- Covers one side beam of a cargo drone, keeps rain off a power socket on the beam's outer face, and carries a parachute cord along its top.
- Datum: middle of the beam's top face. The beam is 40 mm wide.
- Beam threads: M5 on the midline, at 0 and ±200 mm.
- From ±248 outward a plate, 4 mm thick and as wide as the beam, lies on it. Corner blocks start at ±340.
- Inboard, batteries stand 29 mm from the midline.
- Outboard, the socket's cap reaches 50 mm from the midline; its flange starts 58 mm below the datum.
- Cord clips, 16 × 11 mm, are glued on top, 12 mm inboard of the midline, at ±90 and ±270.
- Load: wind and handling only; the clips let go when the cord is pulled.
- Sun, rain, −20 to 40 °C.
- 2,000 a year.

This is a light, visible cover that lives in the sun, so it is moulded in ASA, which weathers well without paint. At 640 mm long it needs a 2.3 mm wall for the melt to reach the ends.

The section is lopsided on purpose. Inboard the rim stops 25.5 from the midline, 3.5 short of the batteries. Outboard it reaches 58, so that water drips 8 mm beyond the socket's cap. The sides lean in with draft to a flat crown about 600 long and 32 wide, which takes the clips.

Three cored wells stand on the beam and put the screw heads inside the outline. Shrinkage varies over the 400 mm between the outer screws, so the holes are 5.8 for M5; the 8.5 heads still cover them. Both end walls are notched to pass over the beam and its plate. The gate is at the rim, where its scar doesn't show.

The model, in build123d:

```python
"""Side fairing."""

import math
from collections import namedtuple
from functools import cache
from build123d import *

Cover = namedtuple("Cover", "ways rows corner wall smooth")  # rows: height, then the reach toward each of the ways
Forms = namedtuple("Forms", "skin room outside notches sides tongues", defaults=[(), (), (), ()])
CLEAR = {3: 3.4, 4: 4.5, 5: 5.5, 6: 6.6, 8: 9.0, 10: 11.0, 12: 12.5}
SIDES = (1, -1)


def sin(a):
    return math.sin(math.radians(a))


def cos(a):
    return math.cos(math.radians(a))


def tan(a):
    return math.tan(math.radians(a))


def corners(x, y):
    return [(x, y), (-x, y), (-x, -y), (x, -y)]


def domed(rim, crown, height, steps=7):
    """Rows that rise from the rim with draft and round over to the crown."""
    turns = [75 * k / steps for k in range(steps + 1)]
    shares = [(sin(a) / sin(75), (1 - cos(a)) / (1 - cos(75))) for a in turns]
    return [(height * up, *[a - height * up * tan(1.5) - (a - b - height * tan(1.5)) * inward**1.5 for a, b in zip(rim, crown)]) for up, inward in shares]


FRAME_HALF, PLATE_T = 50, 4
DECK = FRAME_HALF + PLATE_T
BEAM_W = 40
LONG_WALL = 2.3
WELL_D = 11
FAIRING = Cover((0, 90, 180), domed((58, 320, 25.5), (14, 300, 18), 92), 12, LONG_WALL, True)
FAIRING_Z, FAIRING_WELLS, FAIRING_HOLE_D = 8, (-200, 0, 200), 5.8  # M5, ISO 273 coarse


def turned(section, axis=Plane.XY):
    """A solid of revolution from its half section (radius, height)."""
    with BuildPart() as part:
        with BuildSketch(Plane(axis.origin, x_dir=axis.x_dir, z_dir=-axis.y_dir)):
            Polygon(*[p for p, q in zip(section, [*section[1:], section[0]]) if p != q], align=None)
        revolve(axis=Axis(axis.origin, axis.z_dir))
    return part.part


def taper(x, y, z0, z1, d, draft):
    """A round boss or core pin that is d across at z0; a positive draft widens it toward z1."""
    return turned([(0, z0), (d / 2, z0), (d / 2 + abs(z1 - z0) * tan(draft), z1), (0, z1)], Plane.XY.shift_origin((x, y, 0)))


def slab(outline, z0, z1, corner=0, draft=0, plane=Plane.XY):
    """An outline with round corners, drawn at z0 and raised to z1; a positive draft narrows it on the way."""
    with BuildPart() as part:
        with BuildSketch(plane.offset(z0)) as plan:
            Polygon(*outline, align=None)
            if corner:
                fillet(plan.vertices(), corner)
        extrude(amount=abs(z1 - z0), dir=plane.z_dir * math.copysign(1, z1 - z0), taper=draft)
    return part.part


def oblong(length, width, x=0, y=0):
    return [(x + a, y + b) for a, b in corners(length / 2, width / 2)]


def cover_body(cover, hollow=False):
    """The outside of a cover, lofted through its rows, or the room inside it."""
    rows, wall, last = cover.rows, cover.wall * hollow, len(cover.rows) - 1
    ways = [*cover.ways, *[-a for a in cover.ways[-2:0:-1]]]
    wires = []
    for k, (z, *reach) in enumerate(rows):
        below, above = rows[max(k - 1, 0)], rows[min(k + 1, last)]
        leans = [math.atan2(a - b, above[0] - below[0]) for a, b in zip(below[1:], above[1:])]
        sink = 1 if k == last else 0.3 if k == 0 else math.sin(sum(leans) / len(leans))
        reach = [r - wall * (1 - sink * math.sin(a)) / math.cos(a) for r, a in zip(reach, leans)]
        sides = list(zip(ways, [*reach, *reach[-2:0:-1]]))
        points = [((p * sin(b) - q * sin(a)) / sin(b - a), (q * cos(a) - p * cos(b)) / sin(b - a), z - wall * sink) for (a, p), (b, q) in zip(sides, [*sides[1:], sides[0]])]
        plan = Face(Wire.make_polygon(points))
        wires.append(plan.fillet_2d(cover.corner - wall, plan.vertices()).outer_wire())
    return Solid.make_loft(wires, ruled=not cover.smooth)


def cover_forms(cover, wells=(), foot=0, hole=CLEAR[4], bore=WELL_D, windows=(), notches=(), sides=()):
    """A cover whose screws sit in cored wells, which stand that far above its rim."""
    top = cover.rows[-1][0] + 2
    bosses = [taper(x, y, foot, top, bore + 2 * cover.wall, 1) for x, y in wells]
    room, *notches = [shape.cut(*bosses) if wells else shape for shape in (cover_body(cover, True), *notches)]
    pins = [turned([(0, foot - 1), (hole / 2, foot - 1), (hole / 2, foot + 3), (bore / 2, foot + 3), (bore / 2 + (top - foot) * tan(1), top), (0, top)], Plane.XY.shift_origin((x, y, 0))) for x, y in wells]
    return Forms(cover_body(cover), room, [*pins, *windows], notches, sides)


def notch(length, width, x, y, height):
    return slab(oblong(length, width, x, y), height, -2, 2, -3)


@cache
def fairing_forms():
    """x points outboard from the beam's middle, y along the beam, and z up from the rim, which lies 42 below the beam's top face."""
    ends = [notch(BEAM_W + 1, 30, 0, s * 318, DECK + 1 - FAIRING_Z) for s in SIDES]
    return cover_forms(FAIRING, [(0, y) for y in FAIRING_WELLS], FRAME_HALF - FAIRING_Z, FAIRING_HOLE_D, notches=ends)


forms = fairing_forms()

with BuildPart() as part:
    add(forms.skin)
    add(forms.room, mode=Mode.SUBTRACT)
    add([*forms.outside, *forms.notches, *[window for window, _ in forms.sides]], mode=Mode.SUBTRACT)
    for tongue in forms.tongues:
        add(tongue)

result = part.part
```
